- Holds a pair of angular-contact bearings in the housing of a ball-screw axis.
- Datum: the screw's axis.
- Bearings: 26 mm outside. The outer ring is 2 mm thick radially, and the inner ring is 14.5 mm across. The outer rings stand 0.2 mm proud of the housing and must be clamped; nothing may rub on the inner ring.
- Housing face: 40 wide, 17 above the axis and 31 below, with four M3 threads on a 25 mm square.
- A carriage passes 19 above the axis.
- A spacer, 14 mm across, turns in the middle. The lock nut behind it starts 4 mm from the bearing's face.
- Thrust toward the cap: up to 2150 N at the motor's peak.
- Indoors, lightly oiled, under a cover.
- 180 a year.

Everything the cap does happens on one flat face, so a laser-cut plate is enough and nothing needs turning. The steel is 3.04 mm thick, so the rotating lock nut stays almost 1 mm behind it. Tumbling takes off the burrs that would tilt a bearing ring, and zinc keeps it from rusting.

The bore is 22.5 mm. It overlaps the outer ring by 1.75 mm all round, yet stands 4 mm clear of the inner ring.

Outside, the plate is 40 mm wide like the housing and 36 mm high. Its top edge, 18 mm above the axis, passes 1 mm under the carriage.

Four 3.4 mm holes match the threads. At peak thrust each screw takes 2150/4 = 540 N. Because the rings stand proud, the screws pull the cap onto the bearings before it can touch the housing.

CAD program (CadQuery, mm):

```python
"""Bearing cap."""

import cadquery as cq

CLEAR = {3: 3.4, 4: 4.5, 5: 5.5, 6: 6.6, 8: 9}
PLATE = 3.04
axis = 39
under = 58
thrust = (10, 26, 8, 14.5)
cap_holes = 25
housing = 40

result = (
    cq.Workplane("YZ")
    .rect(housing, 2 * (under - 1 - axis))
    .extrude(PLATE)
    .edges("|X")
    .fillet(2)
    .faces(">X")
    .workplane(origin=(PLATE, 0, 0))
    .hole(thrust[1] - 3.5)
    .rarray(cap_holes, cap_holes, 2, 2)
    .hole(CLEAR[3])
)
```
